A processor head hangs from an excavator by two crossed pins and swings freely on both. This part joins the pins. Measure from the lower pin's axis, z up.

- Lower pin along y at z = 0, upper pin along x at z = 238 mm. Both run in pressed-in bronze bushes, 55 mm outside.
- Each pin's fork is 109.2 mm wide inside. A 15 mm wear plate and a 3 mm washer fill each side; leave about 0.6 mm of play a side.
- A 30 mm peg, parallel to the lower pin at z = 85 mm, locates the lower wear plates.
- Swing: 40° each way on each pin. The part itself must end it, against a flat floor 65 mm below the lower pin and a flat beam 62 mm above the upper one.
- Load: 31 kN in tension, with jerks; knocks at the stops.
- Outdoors, muddy. 150 a year.

Two eyes at right angles, each with its own pair of stops, would take many plates and welds. I cast the link in steel, in a sand mould parted at y = 0, with 1.2° of draft.

The forks leave 109.2 - 2 × 18.6 = 72 mm, so the four thrust faces are milled to that width. The shank between them stays as cast, about 79 mm across.

The lower eye has a radius of 58 mm and the upper one 50 mm. The upper eye's net section is (100 - 55) × 72 = 3,240 mm², so 31 kN gives under 10 MPa. The section at the peg hole is only slightly larger. Tension therefore doesn't size the link; the knocks at the stops do.

Each eye carries two horns. Their flats are turned by 40°, so they land flat on floor or beam, but for the draft, 18 to 39 mm from the plumb line. A corner would dent the face and let the swing grow. The bush seats and the peg hole are machined after casting.

The model, in build123d:

```python
"""Link."""

import math
from build123d import *

DRAFT, CAST_STOCK = 1.2, 2.5  # of the steel castings
DRILL_POINT = 0.3  # of the diameter, at 118 degrees
PLUS_X = (1, 0, 0)
PLUS_Y = (0, 1, 0)
MINUS_X = (-1, 0, 0)
MINUS_Y = (0, -1, 0)
SIDES = RIGHT, LEFT = 1, -1
BEAM_Z = 300
BUSH_D = 55
LINK_L, LINK_W, UPPER_EYE_R, LOWER_EYE_R = 238, 72, 50, 58
DISC_D = 96
PLATE_PEG_D, PLATE_PEG_Z = 30, 85
SWING = 40  # each way, on both hanger pins
HORN_FLAT = (18, 39)  # the flat of a stop horn, from the plumb line when it lands
LINK_REACH = 80  # beyond the horns
NECK_PIN_Z = 135
NECK_FLOOR_Z = 70


def polar(r, angle, about=(0, 0)):
    return about[0] + r * math.cos(math.radians(angle)), about[1] + r * math.sin(math.radians(angle))


def turned_by(point, angle, about=(0, 0)):
    """A point of a sketch that is turned by angle and has its origin at about."""
    return polar(point[1], angle + 90, polar(point[0], angle, about))


def outline(corners):
    """A face with straight sides; a third number rounds that corner."""
    ends = []
    for k, corner in enumerate(corners):
        here = Vector(*corner[:2])
        back, on = ((Vector(*corners[i % len(corners)][:2]) - here).normalized() for i in (k - 1, k + 1))
        cut = corner[2] / math.tan(math.radians(back.get_angle(on)) / 2) if len(corner) > 2 else 0
        ends.append((here + back * cut, -back, here + on * cut))
    return closed(ends)


def tangent(a, b):
    """The ends of a belt's run from disc a to disc b."""
    way = Vector(*b[:2]) - Vector(*a[:2])
    out = way.normalized().rotate(Axis.Z, math.degrees(math.asin((a[2] - b[2]) / way.length)) - 90)
    return Vector(*a[:2]) + out * a[2], Vector(*b[:2]) + out * b[2]


def belt(*discs):
    """The face inside a belt that is laid anticlockwise round discs (x, y, r); it passes inside a disc of negative radius."""
    runs = [tangent(a, b) for a, b in zip(discs, discs[1:] + discs[:1])]
    return closed([(before[1], before[1] - before[0], after[0]) for before, after in zip(runs[-1:] + runs, runs)])


def closed(arcs):
    """The face inside arcs (start, tangent, end) and the lines between them."""
    edges = []
    for (start, way, end), (following, _, _) in zip(arcs, arcs[1:] + arcs[:1]):
        if (end - start).length > 1e-6:
            edges.append(Edge.make_tangent_arc(start, way, end))
        if (following - end).length > 1e-6:
            edges.append(Edge.make_line(end, following))
    face = Face(Wire(edges))
    return face if face.normal_at().Z > 0 else -face


def panel(x0, x1, y0, y1, r=0):
    return outline([(x, y, r) if r else (x, y) for x, y in ((x0, y0), (x1, y0), (x1, y1), (x0, y1))])


def lathe_points(outside, inside=()):
    """The closed half section (r, z) of a turned piece, from its steps (diameter, z) in rising z; a third number chamfers that corner."""
    inside = inside or [(0, outside[0][1]), (0, outside[-1][1])]
    steps = [*outside, *reversed(inside)]
    points = []
    for k, step in enumerate(steps):
        here = Vector(step[0] / 2, step[1])
        neighbours = [Vector(steps[i % len(steps)][0] / 2, steps[i % len(steps)][1]) for i in (k - 1, k + 1)]
        points += [here + (p - here).normalized() * step[2] for p in neighbours] if len(step) > 2 else [here]
    return [(p.X, p.Y) for p in points]


def section(outside, inside=()):
    return Plane.XZ * outline(lathe_points(outside, inside))


def at(point, axis, x=None):
    """The place of a round piece whose z points along axis."""
    x = x or (PLUS_Y if abs(axis[0]) > 0.99 else Vector(PLUS_X) - Vector(axis).normalized() * Vector(axis).normalized().X)
    return Plane(origin=point, z_dir=axis, x_dir=x).location


def drilling(point, way, d, depth, thread=0, thread_depth=0):
    """A hole from point along way, of diameter d, with a metric thread at its mouth if one is given."""
    return {"at": tuple(point), "along": tuple(way), "d": d, "depth": depth, "thread": thread, "thread_depth": thread_depth}


def drill(*drillings):
    for hole in drillings:
        mouth = [(hole["thread"], -1), (hole["thread"], hole["thread_depth"]), (hole["d"], hole["thread_depth"])] if hole["thread"] else [(hole["d"], -1)]
        steps = [*mouth, (hole["d"], hole["depth"]), (0.01, hole["depth"] + DRILL_POINT * hole["d"])]
        add(at(hole["at"], hole["along"]) * Solid.revolve(section(steps), 360, Axis.Z), mode=Mode.SUBTRACT)


def link_view(eye_r, gap, reach):
    """One side view of the link: a round eye at the origin with two stop horns that land flat on a face at gap, and the shank rising to reach."""
    horn, neck, half = 6, 16, LINK_W / 2 + CAST_STOCK + 1
    flat = [(*turned_by((lever, horn - gap), SWING), horn) for lever in HORN_FLAT]
    waist = half + neck, math.sqrt((eye_r + neck + 0.2) ** 2 - (half + neck) ** 2)
    right = [*flat, (*waist, -neck), (half, reach, 0)]
    return belt((0, 0, eye_r), *right, *[(-x, z, r) for x, z, r in reversed(right)])


def link_casting():
    """Parted at y = 0."""
    reach = LINK_L + LOWER_EYE_R + 10
    with BuildPart() as casting:
        extrude(Plane.XZ * link_view(LOWER_EYE_R, NECK_PIN_Z - NECK_FLOOR_Z, reach), amount=LINK_REACH, both=True, taper=DRAFT)
        extrude(Plane.YZ * Pos(0, LINK_L) * Rot(0, 0, 180) * link_view(UPPER_EYE_R, BEAM_Z - LINK_L, reach), amount=LINK_REACH, both=True, mode=Mode.INTERSECT)
    return casting.part


LINK_FACES = {"Y": (-LOWER_EYE_R - 5, PLATE_PEG_Z + 36), "X": (LINK_L - DISC_D / 2 - 3, LINK_L + UPPER_EYE_R + 5)}  # milled from z to z
LINK_BORES = [drilling((0, LINK_W / 2, 0), MINUS_Y, BUSH_D, LINK_W + 2), drilling((0, LINK_W / 2, PLATE_PEG_Z), MINUS_Y, PLATE_PEG_D, LINK_W + 2),
              drilling((LINK_W / 2, 0, LINK_L), MINUS_X, BUSH_D, LINK_W + 2)]

with BuildPart() as link:
    add(link_casting())
    for plane, axis in ((Plane.XZ, "Y"), (Plane.YZ, "X")):
        for side in SIDES:
            extrude(plane.offset(side * LINK_W / 2) * panel(-LINK_REACH, LINK_REACH, *LINK_FACES[axis]), amount=10, dir=plane.z_dir * side, mode=Mode.SUBTRACT)
    drill(*LINK_BORES)

result = link.part
```
